Front half of a toy robot's left shoulder and upper arm. x is the shoulder axis, from the robot's middle; z up, arm hanging; the rear half meets it at y 0.

- Body: bore 12.3, x 35 to 43.5, with a 16.6 chamber at x 36.9 to 41.7. A fixed 40° wedge in it, up to x 39.55 and straight above the axis at mid-travel, must stop the arm after 140°.
- Drive shaft 8 mm through the middle, ending in an 11.6 mm star, x 46.4 to 51.2.
- Rear half: 2.3 × 8 screw from behind at x 57, z −2; its 4.6 socket ends at y 2.
- Lamp: dome 16.6 facing forward at x 70.7, z 17.8; its 18.6 flange lies behind y 0 and needs holding.
- Forearm: fixed on an axis along x at z −21, by a 4.7 square socket reaching x 71.8, turned 40°.

90 N pull outward, 0.34 N m twist. 200,000 a year.

Shaft, lamp and star all have to be enclosed, so the arm is split along its axis and this half is an open ABS moulding that draws forward.

The half sleeve is 12 mm across with an 8.3 mm bore. A 16 mm flange, x 39.9 to 41.6, bears on the chamber's end when the arm is pulled. Beside it a lug fills the lower quarter. With the rear half's quarter it makes a half circle, and 360 − 40 − 180 leaves the 140° of travel.

Outside the body, the sleeve widens into a ball about 32 mm across. It is hollow for the star, with a 1.6 mm wall. A 4.4 mm boss runs 2 mm past the joint into the rear half's socket, so the screw also locates the halves.

The lamp opening is 16.9 mm at the joint, smaller than the lens's flange, so closing the arm traps the lens. Below, an 11 mm bar ends in half of a 4.6 mm square tenon, which stops the forearm turning.

The part in CadQuery (millimetres):

```python
"""Left upper arm front."""

import math
import cadquery as cq

LIMB_WALL = 1.6
DRAFT = 0.6
GAP = 0.15  # between mouldings
SEAM_W, SEAM_DEPTH = 0.6, 0.45  # panel lines
PILOT = 1.8
BOSS = 4.4
SPIGOT = 1
JOURNAL_D = 12
THRUST_X = 35
ARM_FLANGE_X = (39.9, 41.6)
ARM_FLANGE_R = 8
UPPER_ARM_L = 21
UPPER_ARM_DROP = 40
BALL_X, BALL_ROWS = 44, [(45.6, 13.6), (52, 16), (58, 15), (63, 10.6), (65.4, 5.2)]
BALL_FLOOR_X, BALL_FLOOR_R, BALL_SCREW_X = 46, 9, 57  # beyond that radius the floor slopes up, and keeps a whole wall behind the step outside
ARM_SHAFT_D = 8
POD, POD_R, POD_PEAK, POD_LEAN, POD_FACE, POD_FACE_TILT = (70.5, 18), 11.3, 14, 36, 5.5, 24
LAMP_AT = (70.7, 17.8)
LAMP_D = 16.6
ELBOW_X, ELBOW_D, TENON, TENON_END_X = 60.2, 11, 4.6, 71.5


def sin(degrees):
    return math.sin(math.radians(degrees))


def cos(degrees):
    return math.cos(math.radians(degrees))


def tan(degrees):
    return math.tan(math.radians(degrees))


def polar(centre, radius, angle):
    return centre[0] + radius * cos(angle), centre[1] + radius * sin(angle)


def bearing(a, b):
    return math.degrees(math.atan2(b[1] - a[1], b[0] - a[0]))


def stripe(line, width):
    """The outline of a bent line of that width."""
    ways = [bearing(a, b) for a, b in zip(line, line[1:])]
    turns = [(a, a + (b - a + 180) % 360 - 180) for a, b in zip([ways[0], *ways], [*ways, ways[-1]])]
    left, right = ([polar(p, side * width / 2 / cos((b - a) / 2), (a + b) / 2 + 90) for p, (a, b) in zip(line, turns)] for side in (1, -1))
    return right + left[::-1]


def corner_arc(a, p, b, r):
    """Start, middle and end of the arc that rounds the corner p between a and b."""
    way = bearing(a, p)
    turn = (bearing(p, b) - way + 180) % 360 - 180
    reach, inward = r * abs(tan(turn / 2)), way + turn / 2 + 90
    return polar(p, -reach, way), polar(p, math.copysign(r / cos(turn / 2) - r, turn), inward), polar(p, reach, way + turn)


def post(centre, d, start, end, draft):
    """A round boss or hole along y: d across at start, narrowing by the draft toward end."""
    length = start - end
    return cq.Solid.makeCone(
        d / 2, d / 2 - length * tan(draft), length,
        cq.Vector(centre[0], start, centre[1]), cq.Vector(0, -1, 0),
    )


def pilot(at, mouth, floor, d=PILOT):
    """A cored hole for a tapping screw, with a lead-in; it has its size halfway along the thread."""
    r = d / 2 + 2.5 * tan(DRAFT)
    return (
        cq.Workplane("XY", origin=(at[0], 0, at[1]))
        .polyline([
            (0, mouth + 1), (r + 0.3, mouth + 1), (r + 0.3, mouth), (r, mouth - 0.3),
            (r - (mouth - floor) * tan(DRAFT), floor), (0, floor),
        ])
        .close()
        .revolve(360, (0, 0, 0), (0, 1, 0))
    )


def shoulder_ball(inset=0):
    (x0, r0), *middle, (x1, r1) = BALL_ROWS
    if inset:
        rows = [(x0 + inset + 1, r0 - inset + 1.4), *((x - inset * (x - 52) / 14, r - inset * r / 16) for x, r in middle), (x1 - inset, r1 - inset / 2)]
        back = [(x1 - inset + 0.2, 0), (BALL_FLOOR_X - 0.3, 0), (BALL_FLOOR_X, BALL_FLOOR_R)]
    else:
        rows = BALL_ROWS
        back = [(x1 + 0.6, r1 - 0.2), (x1 + 0.7, r1 - 1.4), (x1 + 1.1, r1 - 1.6), (x1 + 1.2, 0), (BALL_X - 0.1, 0), (BALL_X + 0.3, 11.3), (x0 - 0.1, 11.6)]
    return (
        cq.Workplane("XY")
        .spline(rows)
        .polyline(back, includeCurrent=True)
        .close()
        .revolve(360, (0, 0, 0), (1, 0, 0))
    )


def lamp_pod():
    """An egg whose point leans up and outward."""
    r, peak = POD_R, POD_PEAK
    return (
        cq.Workplane("XY")
        .moveTo(-r, 0)
        .threePointArc(polar((0, 0), r, 135), (0, r))
        .bezier([(peak * 0.45, r), (peak, r * 0.42), (peak, 0)], includeCurrent=True)
        .close()
        .revolve(360, (0, 0, 0), (1, 0, 0))
        .rotate((0, 0, 0), (0, 1, 0), POD_LEAN - 90)
        .translate((POD[0], 0, POD[1]))
    )


def limb(start, end, d):
    """A round bar between two points (x, z) of the parting plane."""
    a, b = (cq.Vector(p[0], 0, p[1]) for p in (start, end))
    return cq.Workplane(cq.Plane(a, (0, 1, 0), b - a)).circle(d / 2).extrude((b - a).Length)


POD_NECK, POD_NECK_D = ((57, 6), (POD[0] - 3, POD[1] - 2.6)), 9.6


def elbow(inset=0):
    """A round-ended bar from the ball down to the forearm's axis."""
    r = ELBOW_D / 2 - inset
    return (
        cq.Workplane("YZ", origin=(ELBOW_X, 0, 0))
        .moveTo(0, -4)
        .lineTo(r, -4)
        .lineTo(r, -UPPER_ARM_L - 0.6)
        .tangentArcPoint((0.6, -UPPER_ARM_L - r), relative=False)
        .lineTo(0, -UPPER_ARM_L - r)
        .close()
        .revolve(360, (0, 0, 0), (0, 1, 0))
    )


def pod_face():
    """All in front of the pod's slanted rim."""
    normal = cq.Vector(0, -cos(POD_FACE_TILT), -sin(POD_FACE_TILT))
    origin = cq.Vector(POD[0], 0, POD[1]) + normal * POD_FACE
    return cq.Workplane(cq.Plane(origin, (1, 0, 0), normal)).rect(400, 400).extrude(200)


def arm_sleeve():
    """The arm's journal, with a flange against pulling out and, on its lower half, a lug for the stops."""
    r, (inner, outer), end = JOURNAL_D / 2, ARM_FLANGE_X, THRUST_X + 0.05
    sleeve = (
        cq.Workplane("XY")
        .polyline([
            (end - 0.3, 0), (end, r - 0.3), (end + 0.3, r), (inner - 0.15, r),
            (inner, ARM_FLANGE_R), (outer - 0.1, ARM_FLANGE_R), (outer + 0.1, r),
            (BALL_X + 1, r), (BALL_X + 1, 0),
        ])
        .close()
        .revolve(360, (0, 0, 0), (1, 0, 0))
    )
    lug = (
        cq.Workplane("XY")
        .polyline([(end + 1.6, 0), (end + 2.2, ARM_FLANGE_R), (inner, ARM_FLANGE_R), (inner, 0)])
        .close()
        .revolve(180, (0, 0, 0), (1, 0, 0))
        .rotate((0, 0, 0), (1, 0, 0), 180)
    )
    return sleeve.union(lug)


def upper_arm_half():
    """Sleeve, ball, fin, pod, elbow and its square tenon."""
    root, front, top, rear = (47.4, 12), (48.4, 16.6), (54.6, 19), (60.6, 12.4)
    front_start, front_middle, front_end = corner_arc(root, front, top, 1)
    top_start, top_middle, top_end = corner_arc(front, top, rear, 2)
    fin = (
        cq.Workplane("XZ")
        .moveTo(*root)
        .lineTo(*front_start)
        .threePointArc(front_middle, front_end)
        .lineTo(*top_start)
        .threePointArc(top_middle, top_end)
        .lineTo(*rear)
        .lineTo(55, 10)
        .close()
        .revolve(78, (0, 0, 0), (1, 0, 0))
        .rotate((0, 0, 0), (1, 0, 0), -30)
    )
    tenon = (
        cq.Workplane("YZ", origin=(ELBOW_X + 2, 0, -UPPER_ARM_L))
        .rect(TENON, TENON)
        .extrude(TENON_END_X - ELBOW_X - 2)
        .rotate((0, 0, -UPPER_ARM_L), (1, 0, -UPPER_ARM_L), -UPPER_ARM_DROP)
        .intersect(cq.Workplane("YZ", origin=(50, 0, -UPPER_ARM_L)).rect(9, TENON + 1).extrude(30))
    )
    pod = lamp_pod().union(limb(*POD_NECK, POD_NECK_D)).cut(pod_face())
    ball = shoulder_ball()
    core = (
        ball.val()
        .translate(cq.Vector(-53, 0, 0))
        .scale(1 - SEAM_DEPTH / 16)
        .translate(cq.Vector(53, 0, 0))
    )
    seam = (
        cq.Workplane("XZ")
        .workplane(offset=5)
        .polyline(stripe([(45.9, -8.6), (51.5, -8.6), (51.5, -4.4), (63.8, -2.6)], SEAM_W * 0.8))
        .close()
        .extrude(15)
        .cut(cq.Workplane(obj=core))
    )
    return (
        ball.cut(seam)
        .union(arm_sleeve())
        .union(fin)
        .union(pod)
        .union(elbow())
        .union(tenon)
        .intersect(cq.Workplane("XZ").rect(400, 400).extrude(200))
    )


def sleeve_bore():
    return (
        cq.Workplane("YZ", origin=(THRUST_X - 1, 0, 0))
        .circle(ARM_SHAFT_D / 2 + GAP)
        .extrude(BALL_FLOOR_X + 0.5 - (THRUST_X - 1))
    )


def lamp_opening():
    return post(LAMP_AT, LAMP_D + 2 * GAP, 0.01, -15, -12)


BALL_SCREW, BALL_JOINT_Y = (BALL_SCREW_X, -2), 1


def make_left_upper_arm_front():
    room = (
        shoulder_ball(LIMB_WALL)
        .union(elbow(LIMB_WALL))
        .cut(cq.Workplane(obj=post(BALL_SCREW, BOSS, 0, -20, -DRAFT)))
    )
    spigot = post(BALL_SCREW, BOSS - 0.06, BALL_JOINT_Y + SPIGOT, -1, -DRAFT)
    return (
        upper_arm_half()
        .cut(room)
        .union(cq.Workplane(obj=spigot))
        .cut(sleeve_bore())
        .cut(cq.Workplane(obj=lamp_opening()))
        .cut(pilot(BALL_SCREW, BALL_JOINT_Y + SPIGOT, -12.5))
    )


result = make_left_upper_arm_front()
```
